- Front wall of a belt guard, the side on which people lean.
- Datum: the small pulley's axis. The large pulley's axis lies 434 mm to the right and 83 mm higher.
- Neighbour: a 2 mm steel band forms the guard's rim. Its outside runs taut round a radius of 136 mm about the small pulley and 217 mm about the large one. This part closes the band's front edge.
- Pulleys: 125 and 415 mm outside diameter. Their ends lie 3 mm behind the band's front edge, and so does the head of the screw in the middle of the large one.
- Load: 500 N from a person, anywhere, must not make the wall touch a pulley.
- No opening over 4 mm.
- Indoors, with oil and damp about.
- Production: 400 a year.

Stiffness decides the thickness, since only 3 mm separate this wall from turning pulleys. The widest part behaves like a disc of 217 mm radius, held at its rim by the band.

In 3 mm steel, a force at its middle closes the gap at 650 N if the rim is free to tilt, and at 1,660 N if it is clamped. In 2 mm steel bending alone gives 190 and 490 N, which leaves no margin over 500 N. I take 3 mm and test it with the guard complete.

The sheet is DC01, laser cut, then welded to the band and painted. No press tool is needed for the outline.

That outline follows the band's outside exactly, 795 mm long overall, so the joint can be dressed flush. The wall has no holes or slots: fingers stay out, and nothing weakens it.

The part in CadQuery (millimetres):

```python
"""Guard face.

The small pulley's axis lies at x = -251 and z = 217, and the sheet fills y = 89 to 92.
z points up, and x to the right as seen from the pulleys.
"""

from math import asin, atan2, cos, degrees, hypot, radians, sin
import cadquery as cq

PUMP_X, MOTOR_X = 183, -251
BORE_Z = 275
ECCENTRIC = 25  # the large pulley's axis lies this far above that of the pump's bore
SHAFT_Z = BORE_Z + ECCENTRIC
MOTOR_Z = SHAFT_Z - 83
GUARD_DEPTH = 92
GUARD_SMALL_R = 136
GUARD_LARGE_R = 217
FACE_T = 3


def polar(r, angle, centre=(0, 0)):
    return centre[0] + r * cos(radians(angle)), centre[1] + r * sin(radians(angle))


def wrap(small, large):
    """Where a band round both shafts leaves them: the angles above and below."""
    run, rise = PUMP_X - MOTOR_X, SHAFT_Z - MOTOR_Z
    tilt, spread = degrees(atan2(rise, run)), 90 + degrees(asin((large - small) / hypot(run, rise)))
    return tilt + spread, tilt - spread


SMALL_CENTRE, LARGE_CENTRE = (MOTOR_X, MOTOR_Z), (PUMP_X, SHAFT_Z)

above, below = wrap(GUARD_SMALL_R, GUARD_LARGE_R)

# The outline drawn taut round a circle on each shaft.
result = (
    cq.Workplane("XZ", origin=(0, GUARD_DEPTH - FACE_T, 0))
    .moveTo(*polar(GUARD_SMALL_R, above, SMALL_CENTRE))
    .threePointArc(polar(GUARD_SMALL_R, 180, SMALL_CENTRE), polar(GUARD_SMALL_R, below, SMALL_CENTRE))
    .lineTo(*polar(GUARD_LARGE_R, below, LARGE_CENTRE))
    .threePointArc(polar(GUARD_LARGE_R, 0, LARGE_CENTRE), polar(GUARD_LARGE_R, above, LARGE_CENTRE))
    .close()
    .extrude(-FACE_T)
)
```
